Nine cables and hoses run to each leg as one flat band. At three places per leg something soft must grip all that pass there, so that movement never pulls at a plug. That makes 60 pieces a year.

From the band's centre (x along its width, y across, mm): 5 mm lines lie at x −7.5, −2.5, 2.5 and 7.5 with y 2.5, and at (−7.5, −2.5). 3 mm lines lie at x −3.5, −0.5, 2.5 and 5.5 with y −1.5. The one at (−7.5, −2.5), the return hose, leaves the band before the holder on the trunk, so only eight lines pass there. The band's outline has corners at (−10, −5), (4.5, −5), (10, 0), (10, 5) and (−10, 5).

The holders have a recess 8 mm long that follows this outline about 2 mm outside it. One is a saddle, open only on the side at x −10. The other two, on the carriage and on the trunk, are half shells that cover the insert only from y 1 upward, and a cable tie goes round both. On the carriage the band runs in a duct on both sides of the recess, and its lines enter one by one through a slit at x −4 to 0 in the duct's −y side. The tie or saddle squeezes by 0.4 mm. The lines have plugs on and can't be threaded through. Expect snow and grit.

Nitrile rubber stays soft enough to press on every sheath. The section is the same all along, so a laser cuts it from 8 mm sheet without a mould.

Outside, it follows the band's outline at 2 mm and drops into the holder's recess. In the saddle the cut corner lets it sit only one way round. In the half shells that corner lies outside the recess, and only shows which way is right.

Inside, each line gets a scallop 0.4 mm smaller than its diameter, so the rubber already grips before the tie is drawn. There are no webs between the lines. They would be thin, since neighbouring lines touch, so the middle is one open pocket and the lines bear on each other. On the trunk the return hose's place is empty, and the ankle pitch motor's cable above it has nothing to bear on, so the insert alone doesn't grip it properly. So a 20 mm stub of 5 mm hose is laid into that place with the lines, before the tie is drawn.

A 0.6 mm slit through one long side lets the insert open, and the lines are laid in sideways with their plugs on. It lies at x −2 and runs from the pocket out at y −7, in line with the duct's own slit. On the other long side it would run out at y 7, against the floor of the half shells, and in the carriage's duct the lines couldn't get in. For the saddle, the lines are laid in before the insert goes into it. The tie or saddle then covers the slit. Its 0.4 mm of squeeze needn't close all of the 0.6 mm, since no line gets out through what is left.

The model, in build123d:

```python
"""Harness insert. Scalloped for each of the nine lines."""

import math
from build123d import *

def polar(r, angle):
    return (r * math.cos(math.radians(angle)), r * math.sin(math.radians(angle)))


HARNESS = {"ankle pitch motor": (5, -7.5, 2.5), "ankle roll motor": (5, -2.5, 2.5), "supply hose": (5, 2.5, 2.5), "slide motor": (5, 7.5, 2.5), "return hose": (5, -7.5, -2.5),
           "ankle pitch feedback": (3, -3.5, -1.5), "ankle roll feedback": (3, -0.5, -1.5), "slide feedback": (3, 2.5, -1.5), "brake": (3, 5.5, -1.5)}
BAND = [(-10, -5), (4.5, -5), (10, 0), (10, 5), (-10, 5)]
INSERT_WALL = 2
INSERT_L = 8
SQUEEZE = 0.4


def outline(plane, points, radius=0):
    """A polygon; a point with a third number has that corner radius, the others have radius."""
    with BuildSketch(plane) as sketch:
        turn = sum(a[0] * b[1] - a[1] * b[0] for a, b in zip(points, [*points[1:], points[0]]))
        Polygon(*[p[:2] for p in (points if turn > 0 else points[::-1])], align=None)
        for x, y, *own in points:
            if r := own[0] if own else radius:
                fillet(sketch.vertices().sort_by_distance((x, y, 0))[0], r)
    return sketch.sketch


def belt_round(plane, discs):
    """What a belt would enclose round the discs (x, y, radius), which are listed anticlockwise."""
    def tangent(a, b):
        angle = math.degrees(math.atan2(b[1] - a[1], b[0] - a[0]) - math.acos((a[2] - b[2]) / math.dist(a[:2], b[:2])))
        return angle, [Vector(*c[:2]) + Vector(*polar(c[2], angle)) for c in (a, b)]

    runs = [tangent(a, b) for a, b in zip(discs, [*discs[1:], discs[0]])]
    with BuildSketch(plane) as sketch:
        with BuildLine():
            for disc, (before, (_, start)), (after, (end, onward)) in zip(discs, [runs[-1], *runs[:-1]], runs):
                if disc[2]:
                    ThreePointArc(start, Vector(*disc[:2]) + Vector(*polar(disc[2], before + (after - before) % 360 / 2)), end)
                Line(end, onward)
        make_face()
    return sketch.sketch


(_, x0, top), (_, x1, _), (_, x2, low) = (HARNESS[line] for line in ("ankle pitch motor", "slide motor", "brake"))
with BuildPart() as part:
    with BuildSketch():
        offset(outline(Plane.XY, BAND), INSERT_WALL)
        for d, *spot in HARNESS.values():  # on the trunk, a stub of hose fills the return hose's place
            with Locations(tuple(spot)):
                Circle((d - SQUEEZE) / 2, mode=Mode.SUBTRACT)
        add(belt_round(Plane.XY, [(x, y, 0.8) for x, y in ((x0, low), (x2, low), (x1, top), (x0, top))]), mode=Mode.SUBTRACT)
        with Locations((-2, 0)):  # the slit, in line with the duct's
            Rectangle(0.6, 10, align=(Align.CENTER, Align.MAX), mode=Mode.SUBTRACT)
    extrude(amount=INSERT_L / 2, both=True)

result = part.part
```
